Camera rails on a small drone need a mount that damps rotor vibration, yet lets the 10 mm carbon tube slide by hand when it is unlocked. Design the soft piece between tube and holder, taking the tube's axis as datum. The holder is 7 mm thick, with a 15 mm eye whose top is flat at 7 mm above the axis. Two such holders carry each tube. In the rear one, an M2.5 grub screw comes down through the middle of that flat and bears on the tube to lock it. A board lies 12.5 mm above the axis. A sliding battery bracket stops against the piece's end face, and a landing presses the tube down with about 50 N. It lives in sun, damp and up to 40 °C, and is fitted without tools. Production is 80,000 a year.

EPDM stands sun and damp, and at 50 Shore A it is soft enough to button into the eye by hand. It is pressed in a mould, with a loose mandrel for the bore so that no flash forms where the tube slides.

The body is 18 mm across and 10 mm long, with a groove 7 mm wide. That leaves a lip 1.5 mm thick and 1.5 mm high on each side of the holder. A plain tight bore would drag over its whole length, so the bore is 10.3 mm and clears the tube. Two round beads in it, 5 mm apart and 9.3 mm across when free, do the gripping.

The neck has the same flat as the eye. It keeps the 2.9 mm hole under the grub screw, which passes through to the tube without biting the rubber. Once set, though, the screw carries rotor vibration from holder to tube past the rubber, so the rear piece misses the need for damping. The front one stays soft, but it holds the same stiff tube, which is shaken at its rear end, so the pair misses the need too. No change to the piece mends that while the screw bears on the tube: the camera must hang from the tubes on rubber dampers of its own. The camera mount's designer is asked for four, of 0.7 N/mm each. Under a camera and gimbal of 180 g, their 2.8 N/mm together give a natural frequency of 20 Hz. Rotors of 10 to 12 inches hover at about 60 turns a second or more, three times that, so with light damping some 1/(3² − 1), or an eighth, of the tubes' shake reaches the camera. The tubes themselves still shake, and the grommet stays as it is. Once the beads are pressed flat, the 50 N landing load over 10 by 7 mm of neck is 0.7 MPa, which the rubber takes.

The model, in build123d:

```python
"""Grommet. Rubber of 50 Shore A. The grub screw passes through a hole in its neck to the rail. It is set one turn past touching,
not by torque: that beds the rail in the rubber and locks it."""

from build123d import *

SCREW_HOLE = 2.9
SLEEVE_D = 3.5
RAIL_D = 10
HANGER_T = 2 * SLEEVE_D
HANGER_EYE = 15
EYE_FLAT = 0.5  # at the top of the eye and of the grommet's neck, keeps the grommet's hole under the grub screw
GROMMET_D, GROMMET_L = 18, 10
GROMMET_BORE, BEAD_R, BEAD_PITCH = 10.3, 0.8, 5  # the bore clears the rail, and two round beads in it grip
GROMMET_GRIP = 0.7  # the free beads are so much closer than the rail, which slides by hand with its grub screw eased

with BuildPart() as grommet:
    with BuildSketch() as section:
        with Locations((0, GROMMET_BORE / 2)):
            Rectangle(GROMMET_L, (GROMMET_D - GROMMET_BORE) / 2, align=(Align.CENTER, Align.MIN))
        fillet(section.vertices().group_by(Axis.Y)[-1], 1)
        fillet(section.vertices().group_by(Axis.Y)[0], 0.6)
        with Locations((0, (RAIL_D - GROMMET_GRIP) / 2 + BEAD_R)), GridLocations(BEAD_PITCH, 0, 2, 1):
            Circle(BEAD_R)
    revolve(axis=Axis.X)
    with BuildSketch(Plane.YZ):
        Circle(HANGER_EYE / 2)
        with Locations((0, HANGER_EYE / 2 - EYE_FLAT)):
            Rectangle(HANGER_EYE, 1, align=(Align.CENTER, Align.MIN), mode=Mode.SUBTRACT)
    neck = extrude(amount=HANGER_T / 2, both=True, mode=Mode.PRIVATE)
    with BuildPart(mode=Mode.SUBTRACT):
        Box(HANGER_T, 2 * GROMMET_D, 2 * GROMMET_D)
        add(neck, mode=Mode.SUBTRACT)
    Cylinder(SCREW_HOLE / 2, GROMMET_D, align=(Align.CENTER, Align.CENTER, Align.MIN), mode=Mode.SUBTRACT)

result = grommet.part
```
